Three of these go into each machine's upper frame, so 300 a year. Each joins two long rails whose inner faces are 488 mm apart. The rails are 30 mm high, and a 3 mm deck is welded flat across rails and cross members.

At two of the three places the frame is bolted down to the tracked chassis. There, M8 bolts pass inside 14 mm round sleeves that stand upright in the member, 100 mm either side of its middle, and are welded in. The third place has no bolts.

The frame's load comes in from the rails: 2.4 kN at each end, jolts on the lorry included. The frame is painted after welding and works in rain and mud.

The rails' height sets mine: at 30 mm the deck lies flat on all of them. I choose 40 x 30 x 3 mm S235 tube, laid flat and sawn square to 488 mm, so it drops between the rails and is welded all round.

The sleeves pass through 14.3 mm holes in the top and bottom walls, 100 mm from the middle. These are the weak sections: 2.4 kN x 144 mm = 346 N m. With the holes and the rounded corners taken out the section modulus is about 2,020 mm3, so the stress is near 171 MPa, before the deck helps. S235 holds that.

The place without bolts gets the same drilled tube. Its holes do no harm at that load, and one part number saves a second set-up and a mix-up at the welding bench. But no sleeves fill them there: the deck covers the top two, while the bottom two, left open, would let spray and mud into the tube, where the paint doesn't reach. So I close each of those two with a push-in plastic plug, for a 14.3 mm hole in a 3 mm wall, after painting. That takes two plugs a machine, 200 a year.

CAD program (CadQuery, mm):

```python
"""Cross tube."""

import cadquery as cq

SIDES = (-1, 1)
FRAME_BOLT_X = 100
CRUSH_HOLE = 14.3
RAIL = 30
CROSS_W = 40
LEG_X = 264


def box_tube(width, height, wall, length):
    outer = cq.Workplane("XY").box(length, width, height).edges("|X").fillet(2 * wall)
    inner = cq.Workplane("XY").box(length, width - 2 * wall, height - 2 * wall).edges("|X").fillet(wall)
    return outer.cut(inner)


# Where no sleeves fill these holes, plastic plugs close the bottom two after painting
result = (
    box_tube(CROSS_W, RAIL, 3, 2 * (LEG_X - 20))
    .faces(">Z")
    .workplane()
    .pushPoints([(s * FRAME_BOLT_X, 0) for s in SIDES])
    .hole(CRUSH_HOLE)
)
```
